Top cover for the moving stage of a wafer robot's slide. x from the stage's rear face, y from its centre line, z from the tops of its end plates.
- End plates: x 0 to 6 and 409 to 415, y -81 to 73; tappable.
- Close the +y side too, down to the floor plate (z -41 to -31).
- On the -y side another cover stands: inner face at y -81, and at y -89 between x 23 and 400.
- Two upright blades, 2.5 mm thick at y ±37, pass through the top. Their rear edge comes back to x 16; forward they run out past the front.
- Above the top the blades turn inward, with the underside of their flanges at z 6.5. They are already fitted when the cover goes on.
- A moving rib between them reaches z -1.
- Smallest openings possible: the inside is under suction.
- Polished, wipeable; 120 a year.

The blades turn inward above the cover, so it can't be dropped over them. It slides on from the rear, and for that its two slots are open at the front. The blades' forward travel needs the same. The slots are 5.5 mm wide, 1.5 mm clear of each blade face, and end 11.25 mm from the rear edge.

One piece of 1.5 mm stainless 304, cut by laser, bent once and mirror-polished, makes the top and the +y side. On the other side its edge follows the neighbouring cover with a 0.3 mm gap, and 1 mm at the two steps.

The slots leave three strips joined only at the rear, so each is screwed at both ends: six M3 in all.

The middle strip is the weak spot. It spans 403 mm and lies 1 mm above the rib. In 1 mm sheet, simply supported, it would sag 1.7 mm under its own weight; with clamped ends, 0.3 mm. The single screws clamp it only partly, so at worst the strip would hang 0.7 mm too low and rub on the rib. That is why the sheet is 1.5 mm thick, though it makes the cover 0.3 kg heavier. Even simply supported the strip then sags only 0.7 mm, and clears the rib by 0.3 mm. A sheet that isn't flat can use that up, so the gap must be checked at assembly.

The model, in FreeCAD:

```python
"""Stage top. The brief's x = 0 lies at x = -115 here, and its z = 0 at z = 112."""

import math
import FreeCAD as App
import Part
from FreeCAD import Vector

CLEARANCE = {3: 3.4, 4: 4.5, 5: 5.5, 6: 6.6, 8: 9, 12: 13.5}
SKIN = 1.5  # this cover's sheet; at 1 the middle strip could sag on to the rib
UP = Vector(0, 0, 1)
DOWN = Vector(0, 0, -1)


def pm(size):
    return -size, size


SLIDE_BUFFER_L = 10
BULGE_Y = 214
END_T = 6
BLADE_PLAY = 1.5
SLIDE_Y = -124
SLIDE_RANGE = (-19, 225)
STAGE_X = (-109, 294)
STAGE_Y = (-81, 73)
STAGE_Z = (71, 81)
STAGE_TOP = 112
STAGE_BULGE = (-93, 286)
FORK_RUNNER_X = [wall - travel - gap for wall, travel, gap in zip(STAGE_X, SLIDE_RANGE, pm(SLIDE_BUFFER_L))]  # both ends of the moving rib, at zero travel
FORK_BLADE_Y = 37
FORK_BLADE_T = 2.5
STAGE_ENDS = [Vector(STAGE_X[0] - END_T / 2, 0, 0), Vector(STAGE_X[1] + END_T / 2, 0, 0)]
STAGE_TOP_SCREWS = [Vector(0, y, STAGE_TOP + SKIN) for y in (-64, 0, 56)]


def slab(u, v, w, radius):
    """A pad with round corners."""
    pad = Part.makeBox(u[1] - u[0], v[1] - v[0], w[1] - w[0], Vector(u[0], v[0], w[0]))
    corners = [e for e in pad.Edges if e.BoundBox.ZLength > (w[1] - w[0]) / 2]
    return pad.makeFillet(radius, corners)


def slot(a, b, width, w):
    """A slot along x, with its end centres at a and b."""
    r = width / 2
    a, b = Vector(a[0], a[1], w[0]), Vector(b[0], b[1], w[0])
    side, end = Vector(0, r, 0), Vector(r, 0, 0)
    outline = Part.Wire([
        Part.LineSegment(a - side, b - side).toShape(),
        Part.Arc(b - side, b + end, b + side).toShape(),
        Part.LineSegment(b + side, a + side).toShape(),
        Part.Arc(a + side, a - end, a - side).toShape(),
    ])
    return Part.Face(outline).extrude(UP * (w[1] - w[0]))


def folded(y, bottom, top, back, t, x):
    """Sheet of thickness t, up from bottom and over to back, with an inside radius of t at the bend."""
    def at(v, w):
        return Vector(x[0], v, w)

    cy, cz = y - 2 * t, top - 2 * t
    c = math.cos(math.radians(45))
    outline = Part.Wire([
        Part.LineSegment(at(y, bottom), at(y, cz)).toShape(),
        Part.Arc(at(y, cz), at(cy + 2 * t * c, cz + 2 * t * c), at(cy, top)).toShape(),
        Part.LineSegment(at(cy, top), at(back, top)).toShape(),
        Part.LineSegment(at(back, top), at(back, top - t)).toShape(),
        Part.LineSegment(at(back, top - t), at(cy, top - t)).toShape(),
        Part.Arc(at(cy, top - t), at(cy + t * c, cz + t * c), at(y - t, cz)).toShape(),
        Part.LineSegment(at(y - t, cz), at(y - t, bottom)).toShape(),
        Part.LineSegment(at(y - t, bottom), at(y, bottom)).toShape(),
    ])
    return Part.Face(outline).extrude(Vector(x[1] - x[0], 0, 0))


x, top, y = (STAGE_X[0] - END_T, STAGE_X[1] + END_T), STAGE_TOP + SKIN, STAGE_Y[1] + SKIN
cover = folded(y, STAGE_Z[0] + 1, top, STAGE_Y[0] + 0.3, SKIN, x)
bulge = slab((STAGE_BULGE[0] + 2, STAGE_BULGE[1] - 2), (-BULGE_Y - SLIDE_Y + 1.3, 0), (STAGE_TOP, top), 1.5)
cover = cover.fuse(bulge).removeSplitter()
for y in pm(FORK_BLADE_Y):
    cover = cover.cut(slot((FORK_RUNNER_X[0] + SLIDE_RANGE[0] - 2, y), (2 * x[1], y), FORK_BLADE_T + 2 * BLADE_PLAY, (STAGE_TOP, top)))
for end in STAGE_ENDS:
    for p in STAGE_TOP_SCREWS:
        cover = cover.cut(Part.makeCylinder(CLEARANCE[3] / 2, SKIN, p + end, DOWN))

result = cover
Part.show(result)
```
